A plate in the side of a robot arm's tail carries a 3.3 kg motor and holds a gearbox exactly on the arm's roll axis, also after the gearbox has been out for service. With x forward and y up from the motor's axis, the arm offers a recess 2 mm deep, from -79 to 88 in x and -106 to 113 in y, with M6 threads at (78, 103), (-42, 98), (-9, -81) and (78, -96); the gearbox has M6 threads at (77, ±29). The recess's outline runs like a belt round circles of radius 8 at (80, 105) and (80, -98), 10 at (-42, 97), (-69, 77) and (-69, -25), 12 at (-55, -63) and 35 at (28, -65). The motor comes on a flange with a 130 mm boss, a rim 153 mm across and 5 mm thick, and four 5.5 mm holes on a 142 mm circle, and centres itself in the gearbox; a cable needs a 14 mm hole. Make 100 a year.

The plate must locate the gearbox but not the motor. I cut it by laser from 8 mm 6061-T6, its outline 1 mm inside the recess all round.

A 131 mm opening clears the motor's boss by 0.5 mm, so that the motor can find its own centre in the gearbox. One screw limits the flange's rim: the 10 mm head at (-9, -81) reaches in to 76.5 mm from the motor's axis, just where a 153 mm rim ends, and would keep the motor from shifting. The arm fixes that screw's place, so I ask the flange's designer to turn the rim to 151 mm. That leaves 1 mm, and the rim still reaches past the heads of its own M5 screws, which end at 150.5 mm. Around the opening are four M5 threads. M5 x 12 screws pass the 5 mm rim and engage 7 mm of the plate, 1.4 diameters, which is ample for a 3.3 kg motor.

Six 6.6 mm holes take the screws into arm and gearbox. They have play, so dowels do the locating: two 5 mm holes toward the arm and two toward the gearbox. With the gearbox lined up on a mandrel, these are reamed through the plate into both neighbours. The three pieces then stay together as a set. The cable hole lies at (68, 55), clear of the opening.

The part in CadQuery (millimetres):

```python
"""Far motor plate. The origin is on the elbow's axis, x forward and y up, so the motor's axis is at (-413, 75); z = 0 is the outer face, where the motor's flange bears."""

import math
import cadquery as cq


def polar(radius, angle, centre=(0, 0)):
    return centre[0] + radius * math.cos(math.radians(angle)), centre[1] + radius * math.sin(math.radians(angle))


def bolt_circle(d, count, start=0, centre=(0, 0)):
    return [polar(d / 2, start + k * 360 / count, centre) for k in range(count)]


def both(*points):
    """Each point and its mirror image across the first axis."""
    return [(u, v * side) for u, v in points for side in (1, -1)]


FOREARM_OFFSET = 75
CLEAR = {3: 3.4, 4: 4.5, 5: 5.5, 6: 6.6, 8: 9, 10: 11, 12: 13.5}  # ISO 273
GROMMET = 14  # the hole for a cable grommet
ARM_REAR = [(-330, 186, 12), (-455, 172, 20), (-482, 152, 20), (-482, 50, 20), (-468, 12, 22), (-385, 10, 45)]
WINDOW = [(-333, 180, 10), *[(x, y, r - 8) for x, y, r in ARM_REAR[1:]], (-333, -23, 10)]
PLATE_SCREWS = [(-335, 178), (-455, 173), (-422, -6), (-335, -21)]
PLATE = 8
GEARBOX_SCREWS = both((-336, 29))
PLATE_DOWELS = [(-464, 168), (-431, -3)]
GEARBOX_DOWELS = both((-336, 16))
MOTOR_FLANGE_BOSS = 130
FLANGE_MOTOR_X = -413
PLATE_CABLE_HOLE = (-345, 130)


def around(circles, grow=0):
    """The outline that runs anticlockwise round circles (x, y, r)."""
    circles = [(x, y, r + grow) for x, y, r in circles]
    pairs = list(zip(circles, circles[1:] + circles[:1]))
    normals = [math.degrees(math.atan2(b[1] - a[1], b[0] - a[0]) - math.acos((a[2] - b[2]) / math.dist(a[:2], b[:2]))) for a, b in pairs]
    outline = cq.Workplane("XY").moveTo(*polar(circles[0][2], normals[-1], circles[0]))
    for (a, b), before, after in zip(pairs, normals[-1:] + normals, normals):
        sweep_angle = (after - before) % 360
        outline = outline.threePointArc(polar(a[2], before + sweep_angle / 2, a), polar(a[2], after, a))
        outline = outline.lineTo(*polar(b[2], after, b))
    return outline.close()


def raised(points):
    """Points given from the roll axis, moved to the elbow's frame."""
    return [(x, y + FOREARM_OFFSET) for x, y in points]


motor = (FLANGE_MOTOR_X, FOREARM_OFFSET)
motor_flange_screws = bolt_circle(142, 4, centre=motor)

result = (
    around(WINDOW, -3)
    .extrude(PLATE)
    .faces(">Z")
    .workplane(origin=(0, 0, PLATE))
    .pushPoints([motor])
    .hole(MOTOR_FLANGE_BOSS + 1)
    .pushPoints(PLATE_SCREWS + raised(GEARBOX_SCREWS))
    .hole(CLEAR[6])
    .pushPoints([PLATE_CABLE_HOLE])
    .hole(GROMMET)
    .pushPoints(motor_flange_screws)  # tapped M5
    .hole(5)
    .pushPoints(PLATE_DOWELS + raised(GEARBOX_DOWELS))  # its dowels put the gearbox on the roll axis
    .hole(5)
)
```
